This is the removable top of a carrier's cover, and it holds the operating buttons. x and y are from the vehicle's middle, z from the floor.

It lies on a rim at z 197, over an opening that reaches x ±400 and y ±210, with M4 threads at (±412, ±55) and (±230, ±224). Four 20 mm posts at (±216, ±127) come through and must stand proud; their tops are at z 234.

Panel units: emergency stops, 22 mm, at (0, ±112), pushed with up to 200 N; buttons, 16 mm, at (33, 88), (33, 113), (−33, −88), (−33, −113); a socket, 24 mm, at (37, −104). Buttons and socket go 26 deep, the stops 38. The battery's top is at z 189 from x 35 back, y ±113.

Scanners, 48 across, at (385, 178) and (−385, −178), look along both sides and ends at z 206 to 225. 300 a year.

A flat lid fails at once: with its top at 201, the socket and two of the buttons would reach down to 175, into the battery at 189. So the middle rises to z 229. Their undersides then end at 203, which leaves 14 for wires, and the posts still stand 5 proud.

That raised deck is in the scanners' height band, so it must keep out of their view. It measures 525 x 325 at its foot, which leaves 15 between its side and a scanner's line at y 178. The flat border tops out at 201, below the beam.

I form it from 4 mm polycarbonate over a raised tool, with sides sloping 25° and rounded edges, then rout outline and holes. One tool is affordable at 300 a year.

Post holes are 23, for 1.5 of play all round. Screw holes are 7, for 6 mm sleeves that take the clamping force. Two corners curve round the scanners. How far the deck gives under 200 N is to be tested.

The part in build123d (millimetres):

```python
"""Lid."""

import functools
import math
from build123d import *

SIDES = (-1, 1)                      # left, right
UP = (0, 0, 1)
POST_X = 216
POST_Y = 127
POST_D = 20
SCANNER_X = 385
SCANNER_Y = 178
SCANNER_D = 48
RIM_Z = 197
LID, LID_T, LID_R = [(425, 100), (408, 160), (327, 237)], 4, 20
LID_SCREWS = [(a * x, b * y) for x, y in ((412, 55), (230, 224)) for a in SIDES for b in SIDES]
DAIS, DAIS_TOP, DAIS_R, DAIS_SLOPE = (520, 320), 229, 40, 25      # the raised deck that carries the buttons
STOP_Y, BUTTON_X, BUTTON_YS, TOP_SOCKET = 112, 33, (88, 113), (37, -104)
COVER_HOLE = 7
SCANNER_HOLE = SCANNER_D + 8


def at(x, y, z, out=UP):
    """A place on a face whose outward normal is out."""
    return Plane((x, y, z), z_dir=out).location


def all_round(quarter):
    half = [(x, -y) for x, y in reversed(quarter)] + quarter
    return half + [(-x, -y) for x, y in half]


def plan(quarter, radius, inset=0, z=0):
    """A plan that is symmetric both ways, with rounded corners."""
    with BuildSketch(Plane.XY.offset(z)) as outline:
        Polygon(*all_round(quarter), align=None)
        fillet(outline.vertices(), radius)
        if inset:
            offset(amount=-inset)
    return outline.sketch


def slab(x, y, z, mode=Mode.ADD):
    """A block between the given limits."""
    with Locations((sum(x) / 2, sum(y) / 2, sum(z) / 2)):
        Box(abs(x[1] - x[0]), abs(y[1] - y[0]), abs(z[1] - z[0]), mode=mode)


def drill(places, d, depth):
    with Locations(*places):
        Cylinder(d / 2, depth, align=(Align.CENTER, Align.CENTER, Align.MAX), mode=Mode.SUBTRACT)


def on_top(points, z, out=UP):
    return [at(x, y, z, out) for x, y in points]


SCANNERS = [(end * SCANNER_X, end * SCANNER_Y) for end in SIDES]
STOPS = [(0, s * STOP_Y) for s in SIDES]
BUTTONS = [(s * BUTTON_X, s * y) for s in SIDES for y in BUTTON_YS]
POSTS = [(a * POST_X, b * POST_Y) for a in SIDES for b in SIDES]


@functools.cache
def lid_body(wall=0):
    """The lid's underside as a solid on a base, or what lies a wall above it."""
    top, lean = DAIS_TOP - LID_T + wall, math.radians(DAIS_SLOPE)
    grow = wall * (1 / math.cos(lean) - math.tan(lean))
    with BuildPart() as body:
        with BuildSketch(Plane.XY.offset(RIM_Z + wall)):
            RectangleRounded(DAIS[0] + 2 * grow, DAIS[1] + 2 * grow, DAIS_R + grow)
        extrude(amount=top - RIM_Z - wall, taper=DAIS_SLOPE)
        fillet(body.edges().group_by(Axis.Z)[-1], 6 + wall)
        slab((-LID[0][0] - 15, LID[0][0] + 15), (-LID[-1][1] - 15, LID[-1][1] + 15), (RIM_Z - 20, RIM_Z + wall))
        fillet([e for e in body.edges().filter_by_position(Axis.Z, RIM_Z + wall - 0.01, RIM_Z + wall + 0.01) if abs(e.center().X) < DAIS[0] * 0.6 and abs(e.center().Y) < DAIS[1] * 0.6], 9 - wall)
    return body.part


LID_HOLES = [(POST_D + 3, POSTS), (22.3, STOPS), (16.2, BUTTONS), (24.2, [TOP_SOCKET])]


def lid_outline():
    with BuildSketch() as outline:
        add(plan(LID, LID_R))
        with Locations(*SCANNERS):
            Circle(SCANNER_HOLE / 2 + 2, mode=Mode.SUBTRACT)
    return outline.sketch.moved(Pos(0, 0, RIM_Z))


with BuildPart() as lid:
    add(lid_body(LID_T))
    add(lid_body(), mode=Mode.SUBTRACT)
    extrude(lid_outline(), DAIS_TOP, dir=UP, mode=Mode.INTERSECT)
    for d, places in LID_HOLES:
        drill(on_top(places, DAIS_TOP), d, 2 * LID_T)
    drill(on_top(LID_SCREWS, DAIS_TOP), COVER_HOLE, DAIS_TOP)

result = lid.part
```
